The side hatch of a low robot swings down on two spring pins near its lower edge. An arm from the chassis holds each pin. Datum: robot's centre line and floor.

- Chassis wall: outer face at 199.8 out, 4.8 thick; it may be slotted.
- Pin: M8 x 1 body, axis along the robot, 408 out and 56 up. The hatch hangs on its tip, 20 along the robot from the middle of the arm's thickness.
- The shut hatch's inner face is 9 outboard of the pin. Its skin's lower edge lies 8 to 12 outboard of the pin and 12 below it, and swings inward under the pin as the hatch opens by 101 degrees.
- Someone may lean on the open hatch: 200 N down at the pin.
- A hatch cable has to be held on the way to the hinge.
- Stay at least 35 above the floor.
- 1600 a year.

What shapes this arm is the hatch's lower edge. After 101 degrees it lies about 13 inboard of the pin and 5.6 below it. So the arm ends in a slim neck whose underside is only 3 below the pin's axis, and widens to 8 below it just round the thread. The tip is 8 beyond the axis, which leaves 1 mm to the shut hatch.

The neck is 11 deep and 4.76 thick. 200 N at the pin, 38 from the neck's root, gives 7.6 N m on 96 mm³, or 79 MPa. The hatch hangs on the pin's tip, 20 beside the plate's middle, so the load also twists the neck: 4 N m on 63 mm³ is 63 MPa of shear. Together they come to 135 MPa at most. S355 carries that easily. Inboard the arm is 44 deep, up to the wall, where a tab enters a slot and sets its height for welding.

It is a flat laser-cut plate, drilled and tapped M8 x 1. Two slots leave a bridge for a cable tie. Tumbling takes the sharp edges off before the coating.

The part in OpenSCAD (millimetres):

```openscad
// Hinge arm, lying flat: x is outward from the robot's centre line, y up from the floor.

$fn = 96;
eps = 0.01;

PLATE = 4.76;
SIDE_X = 420;
HINGE_Z = 56;
HINGE_DEPTH = 12;
WALL_X = 195;  // inner face of the chassis wall
WALL_OUT = WALL_X + PLATE;
TAB = 30;
HINGE_R = 8;
LANE_PITCH = 12;

HINGE_ARM_HOLE = [SIDE_X - HINGE_DEPTH, HINGE_Z];
HINGE_ARM_HOLE_D = 8;
HINGE_ARM_TIE = [355, 62];

function unit(v) = v / norm(v);

// Points of the arc of radius r that rounds corner b between a and c.
function fillet(a, b, c, r) =
    let (
        u = unit(a - b),
        v = unit(c - b),
        half = acos(u * v) / 2,
        centre = b + unit(u + v) * r / sin(half),
        start = b + u * r / tan(half) - centre,
        from = atan2(start.y, start.x),
        sweep = -sign(cross(u, v)) * (180 - 2 * half),
        steps = ceil($fn * abs(sweep) / 360)
    )
    [for (i = [0 : steps]) centre + r * [cos(from + sweep * i / steps), sin(from + sweep * i / steps)]];

// A polygon through corners [x, y] or [x, y, radius].
module outline(corners) {
    n = len(corners);
    xy = [for (c = corners) [c.x, c.y]];
    polygon([
        for (i = [0 : n - 1])
            each len(corners[i]) > 2
                ? fillet(xy[(i + n - 1) % n], xy[i], xy[(i + 1) % n], corners[i][2])
                : [xy[i]]
    ]);
}

// A row of slots; a cable tie goes round each bridge between two.
module tie_bridge(at, lanes = 1) {
    for (k = [0 : lanes])
        translate([at.x, at.y + (k - 0.5) * LANE_PITCH])
            square([10, 5], center = true);
}

// Corners of a tab on the wall side, from its top down.
function wall_tab(middle, base, tip) = [
    [base, middle + TAB / 2],
    [tip, middle + TAB / 2],
    [tip, middle - TAB / 2],
    [base, middle - TAB / 2]
];

// Its neck is cut away below for the lip of the open hatch.
function hinge_nose(root, pin) =
    let (low = HINGE_Z - HINGE_R, high = HINGE_Z + HINGE_R, tip = pin + HINGE_R)
    [
        [root, HINGE_Z - 3, 4],
        [pin - 9, HINGE_Z - 3, 2],
        [pin - 6, low, 3],
        [tip, low, HINGE_R - 0.1],
        [tip, high, HINGE_R - 0.1],
        [root, high, 4]
    ];

module hinge_arm() {
    corners = [
        [WALL_OUT, 40],
        [362, 40],
        each hinge_nose(370, SIDE_X - HINGE_DEPTH),
        [370, 84, 8],
        [WALL_OUT, 84],
        each wall_tab(HINGE_Z + 6, WALL_OUT, WALL_X + 0.5)
    ];
    difference() {
        linear_extrude(PLATE)
            outline(corners);
        translate([0, 0, -eps])
            linear_extrude(PLATE + 2 * eps) {
                tie_bridge(HINGE_ARM_TIE);
                // threads are plain, at the major diameter
                translate(HINGE_ARM_HOLE)
                    circle(d = HINGE_ARM_HOLE_D);
            }
    }
}

hinge_arm();
```
